- Carries a vehicle's 48 V switchgear, so that it can be wired on the bench and lowered into the hull in one piece. 12 a year, one each.
- Datum: x from the middle, y along the hull. It rests on two floor rails, 20 mm wide, at x ±215, and is held by M6 screws.
- Room: y 165 to 522; from 22 mm above the plate, the heads of fan screws reach in to y 520.
- It passes a hatch 558 mm wide, in which switch lands reach in to x -210 and x 230 near y 304.
- Units, each with two M4 screws 14 mm further apart than its length: fuse holders 40 x 96 and 36 x 50; two contactors 60 x 60; resistor 28 x 40; relay 45 x 90; two converters 70 x 100; socket block 34 x 84.
- Two busbars on M6 insulators 140 mm apart, the bars 80 mm apart.
- Load: about 2.5 kg, shaken; dry.

All the screws go in from above, because nobody can hold a nut under the plate once it lies on its rails. The threads are therefore in the plate. 6 mm gives M4 one and a half diameters and M6 one, enough for units that weigh 2.5 kg together. I use 5052-H32, laser-cut, then drilled and tapped.

It is 470 mm wide and runs from y 184 to 520. Four 6.6 mm holes meet the rails, 20 mm in from the ends. Eighteen M4 threads take the nine units, four M6 ones the insulators.

The switch lands would catch the plate on its way down. A notch 30 mm deep and 130 mm long in each side narrows it to x ±205 there, which clears the nearer land by 5 mm. The rear edge, at y 520, would rub on the heads of the fan screws, so the plate goes down 10 mm forward of its place and slides back on the rails.

Between the insulators nothing stands on the plate, so a 110 x 130 mm window saves 0.23 kg.

CAD program (OpenSCAD, mm):

```openscad
// Power plate.

$fn = 96;

CLEAR_M6 = 6.6;
SIDE_T = 6;
FLOOR_RAIL_X = 215;
ISOLATOR_AT = [-250, 304];
POWER_PLATE_Y = [184, 520];
PLATE_HALF = 235;
PLATE_SCREW_INSET = 20;
BUSBAR_AT = [[78, 340], [78, 260]];
BUSBAR_FEET = [-70, 70];
BUSBAR_WINDOW = [110, 130];
PLATE_WAIST = 205;  // the notches pass the switch lands in the hatch
PLATE_WAIST_L = 130;
EAR_L = 14;

// size, places
ON_POWER_PLATE = [
    [[40, 96, 34], [[-120, 260]]],               // Fuse holder
    [[36, 50, 30], [[-195, 440]]],               // Auxiliary fuse
    [[60, 60, 62], [[-140, 420], [-40, 420]]],   // Contactor
    [[28, 40, 16], [[-185, 340]]],               // Precharge resistor
    [[45, 90, 70], [[-55, 255]]],                // Safety relay
    [[70, 100, 35], [[60, 445]]],                // Converter 24 V
    [[70, 100, 35], [[150, 445]]],               // Converter 12 V
    [[34, 84, 24], [[184, 290]]],                // Deck socket
];

function ear_screws(units) =
    [for (u = units, p = u[1], s = [-1, 1]) [p.x, p.y + s * (u[0].y + EAR_L) / 2]];

function plate_screws(ends) =
    [for (s = [-1, 1], y = [ends[0] + PLATE_SCREW_INSET, ends[1] - PLATE_SCREW_INSET])
        [s * FLOOR_RAIL_X, y]];

INSULATORS = [for (p = BUSBAR_AT, dx = BUSBAR_FEET) [p.x + dx, p.y]];

module rounded_rectangle(size, radius) {
    offset(r = radius)
        square([size.x - 2 * radius, size.y - 2 * radius], center = true);
}

module panel(half, ends, radius) {
    translate([0, (ends[0] + ends[1]) / 2])
        rounded_rectangle([2 * half, ends[1] - ends[0]], radius);
}

module holes(points, diameter) {
    for (p = points)
        translate(p) circle(d = diameter);
}

module window(at, size, radius) {
    translate(at) rounded_rectangle(size, radius);
}

linear_extrude(SIDE_T)
    difference() {
        panel(PLATE_HALF, POWER_PLATE_Y, 8);
        window((BUSBAR_AT[0] + BUSBAR_AT[1]) / 2, BUSBAR_WINDOW, 10);
        for (s = [-1, 1])
            window([s * PLATE_HALF, ISOLATOR_AT.y], [2 * (PLATE_HALF - PLATE_WAIST), PLATE_WAIST_L], 10);
        holes(plate_screws(POWER_PLATE_Y), CLEAR_M6);
        holes(ear_screws(ON_POWER_PLATE), 4);
        holes(INSULATORS, 6);
    }
```
